The lamp and sensor leads of a hospital disinfection tower fan out over its top plate, and this lid hides and protects them; 20 a year, wiped daily. It rests on four M5 threaded standoffs, 10 mm high and 122 mm from the centre, above a flat plate 406 mm across whose openings reach no farther than 190 mm out, and everything on the plate stays within 10 mm. It comes off for service and, being metal, needs a place for an M4 earth stud 70 mm from the centre and, seen from above, 12.5° anticlockwise from a standoff, where it hangs midway between two lamp leads.

A shallow round dish closes the plate with one part and no seams to wipe round. At 396 mm across it covers every opening and stays inside the plate's edge.

Twenty a year don't pay for a press tool. Spinning needs only a simple former, and 1 mm 5052 aluminium spins well and keeps the lid light at the top of a tall tower. The rim turns down through a 4 mm outside radius and ends 0.5 mm above the plate, so the lid bears on its standoffs and cannot rock on its edge.

Four 5.5 mm holes for the screws and a 4 mm hole for the clinched earth stud are drilled in a jig after trimming. The aluminium is left bare, so its surface is to be watched under daily disinfectant.

The model, in OpenSCAD:

```openscad
// Top cover. A spun dish, drawn upside down: z = 0 on the outside of its bottom, which is the lid's top in use, and the rim points to +z.

$fn = 96;
DISH_FN = 240;
CORNER_STEPS = 8;
eps = 0.01;

CLEAR_5 = 5.5;
STUD_D = 4;
SPOKES = [45, 135, 225, 315];
POST_R = 122;
COVER_POST = 10;
COVER_D = 396;
COVER_T = 1;
COVER_CORNER = 3;
COVER_GAP = 0.5;
TOP_EARTH_R = 70;
TOP_EARTH_TURN = 12.5;

COVER_H = COVER_T + COVER_POST - COVER_GAP;

module around(turn, radius, z = 0) {
    rotate([0, 0, turn]) translate([0, -radius, z]) children();
}

// Quarter round of the dish's corner, from its bottom up to its wall
function corner(r) = [
    for (i = [0 : CORNER_STEPS])
        let (a = -90 + 90 * i / CORNER_STEPS)
        [COVER_D / 2 - COVER_T - COVER_CORNER + r * cos(a),
         COVER_T + COVER_CORNER + r * sin(a)]
];

function reversed(points) = [for (i = [len(points) - 1 : -1 : 0]) points[i]];

module dish() {
    rotate_extrude($fn = DISH_FN)
        polygon(concat(
            [[0, 0]],
            corner(COVER_CORNER + COVER_T),
            [[COVER_D / 2, COVER_H], [COVER_D / 2 - COVER_T, COVER_H]],
            reversed(corner(COVER_CORNER)),
            [[0, COVER_T]]
        ));
}

module hole(d) {
    translate([0, 0, -eps]) cylinder(d = d, h = COVER_T + 2 * eps);
}

difference() {
    dish();
    for (turn = SPOKES)
        around(turn + 45, POST_R) hole(CLEAR_5);
    around(-TOP_EARTH_TURN, TOP_EARTH_R) hole(STUD_D);
}
```
